An inspection camera rolls endlessly about a fixed 20 mm stem, driven by a small motor that travels with it and walks round this gear. Measured forward from the front face of the roll bearing, whose inner ring is 27.5 mm across and stands still while its outer ring turns, the stem has a groove for a corrugated spring ring from 0.6 to 5.6 mm and a circlip at 6.5 mm; the motor's pinion has 20 teeth of module 0.5 from 1.5 to 6.5 mm, 20 mm from the axis, and the cavity round the gear is 33 mm wide. The spring ring must let the gear slip at 1 N m when the camera is knocked, and 150 cameras are built a year.

At 20 mm from a 20-tooth pinion, the gear has 60 teeth and a tip diameter of 31 mm, which clears the cavity by 1 mm all round.

The slip torque caps the load. One newton metre at 15 mm is 67 N on a tooth, or about 67 / (5 × 0.5 × 0.42) = 64 MPa. Brass carries that, cuts cleanly at this small module and does not rust, so I turn and hob it from C360 with no heat treatment.

The bore is a plain 20 mm cylinder. It squeezes the spring ring's waves and so makes the clutch, with no key.

Toward the bearing, the teeth stop 1.5 mm short, and a hub 25 mm across fills that gap. It touches only the bearing's inner ring, which stands still like the gear, and keeps the teeth off the parts that turn.

The model, in CadQuery:

```python
"""Sun gear. It sits on a tolerance ring, which slips at 1 N m when the camera is knocked round.

z runs forward along the stem, and the roll bearing's front face lies at z = 21."""

from math import acos, cos, degrees, pi, radians, sin, tan
import cadquery as cq

BACKLASH = 0.06  # modules, off each tooth
CAMERA_BACK_Y = (4, 21)
ROLL_MODULE = 0.5
SUN_TEETH = 60
ROLL_GEAR_Y = (22.5, 27.5)


def polar(r, angle):
    return r * cos(radians(angle)), r * sin(radians(angle))


def flank(module, teeth, r):
    """Half the angle, in degrees, that a 20 degree involute tooth covers at radius r."""
    pitch_r, pressure = module * teeth / 2, radians(20)
    roll = acos(pitch_r * cos(pressure) / r)
    return degrees((pi / 2 - BACKLASH) / teeth + tan(pressure) - pressure - tan(roll) + roll)


def toothed(module, teeth, span):
    tip, root = module * (teeth / 2 + 1), module * (teeth / 2 - 1.25)
    middle = (root + tip) / 2
    foot, waist, crest = [flank(module, teeth, r) for r in (root, middle, tip)]
    outline = cq.Workplane("XY", origin=(0, 0, span[0])).moveTo(*polar(root, -foot))
    for k in range(teeth):
        at = 360 * k / teeth
        outline = (
            outline
            .threePointArc(polar(middle, at - waist), polar(tip, at - crest))
            .threePointArc(polar(tip, at), polar(tip, at + crest))
            .threePointArc(polar(middle, at + waist), polar(root, at + foot))
            .lineTo(*polar(root, at + 360 / teeth - foot))
        )
    return outline.close().extrude(span[1] - span[0])


def bore(d, span, edge=0.4):
    """The cutter for a through bore along Z with a lead-in at each end."""
    (start, end), r = span, d / 2
    return (
        cq.Workplane("XZ")
        .polyline([(0, start), (r + edge, start), (r, start + edge), (r, end - edge), (r + edge, end), (0, end)])
        .close()
        .revolve(360, (0, 0), (0, 1))
    )


collar = (
    cq.Workplane("XY", origin=(0, 0, CAMERA_BACK_Y[1]))
    .circle(25 / 2)
    .extrude(ROLL_GEAR_Y[0] - CAMERA_BACK_Y[1])
)

result = (
    toothed(ROLL_MODULE, SUN_TEETH, ROLL_GEAR_Y)
    .union(collar)
    .cut(bore(20, (CAMERA_BACK_Y[1], ROLL_GEAR_Y[1])))
)
```
